A pasta machine is held to the table's edge by a removable clamp, and this is its body. One end slides by hand into a tube in the machine; the other carries an M8 screw that presses up under the table.

Dimensions in mm, from the screw's axis and the tube's axis, which is horizontal. The tube's bore is 12.6 and its mouth is 44.5 outboard of the screw; it runs on inward far past the screw. The table's surface is 24 below the tube's axis. The machine's base reaches 53 outboard of the screw, and the table's edge may lie there too. Tops are 15 to 60 thick, and the screw's pad takes another 3. The screw pulls with 600 N. Kitchen use, wiped or brushed, 50,000 a year.

One bent rod does the whole job: an upper arm for the tube, an upright, and a lower arm with the thread. A 12 mm rod slides in the 12.6 mm bore.

The tube's reaction must act in line with the screw, so the arm has to reach past it; it goes 12 mm beyond. The upright stands 67 mm out, which leaves 8 mm between its inner face and the base. The arms are 105 mm apart, enough for a 60 mm top with its pad and some room to slip the clamp on.

The upright bends under 600 × 67 = 40 N m, or 237 MPa in a 12 mm rod, and about a third more inside the 20 mm bends. Mild steel would yield. I take C45, bent soft to one radius, then drilled and tapped in a jig, hardened, tempered and zinc plated. The M8 hole lies in the straight arm, clear of the bend, where the bending moment is nil.

CAD program (FreeCAD, mm):

```python
"""Clamp frame. The screw's axis is Z, and the upper arm lies at z = 0."""

import math

import FreeCAD as App
import Part
from FreeCAD import Vector

CHAMFER = 0.5
CLAMP_D = 12
CLAMP_THROAT = 67
CLAMP_TIP = 12
CLAMP_H = 105
CLAMP_BEND_R = 20
SCREW_D = 8

# Distance from the sharp corner to the middle of the bend, along X and Z
bend_mid = CLAMP_BEND_R * (1 - math.sqrt(0.5))

p1 = Vector(CLAMP_TIP, 0, 0)
p2 = Vector(-CLAMP_THROAT + CLAMP_BEND_R, 0, 0)
p3 = Vector(-CLAMP_THROAT, 0, -CLAMP_BEND_R)
p4 = Vector(-CLAMP_THROAT, 0, -CLAMP_H + CLAMP_BEND_R)
p5 = Vector(-CLAMP_THROAT + CLAMP_BEND_R, 0, -CLAMP_H)
p6 = Vector(CLAMP_TIP, 0, -CLAMP_H)
upper_mid = Vector(-CLAMP_THROAT + bend_mid, 0, -bend_mid)
lower_mid = Vector(-CLAMP_THROAT + bend_mid, 0, -CLAMP_H + bend_mid)

path = Part.Wire([
    Part.LineSegment(p1, p2).toShape(),
    Part.Arc(p2, upper_mid, p3).toShape(),
    Part.LineSegment(p3, p4).toShape(),
    Part.Arc(p4, lower_mid, p5).toShape(),
    Part.LineSegment(p5, p6).toShape(),
])

screw_circle = Part.Face(Part.Wire(Part.makeCircle(SCREW_D / 2, Vector(0, 0, -CLAMP_H))))
screw_hole = [
    screw_circle.extrude(Vector(0, 0, CLAMP_D)),
    screw_circle.extrude(Vector(0, 0, -CLAMP_D)),
]

profile = Part.Wire(Part.makeCircle(CLAMP_D / 2, p1, Vector(1, 0, 0)))
frame = path.makePipeShell([profile], True, False)
tip_edges = [e for e in frame.Edges if e.BoundBox.XMin > CLAMP_TIP - 0.01]
frame = frame.makeChamfer(2 * CHAMFER, tip_edges)
frame = frame.cut(screw_hole)

result = frame
Part.show(result)
```
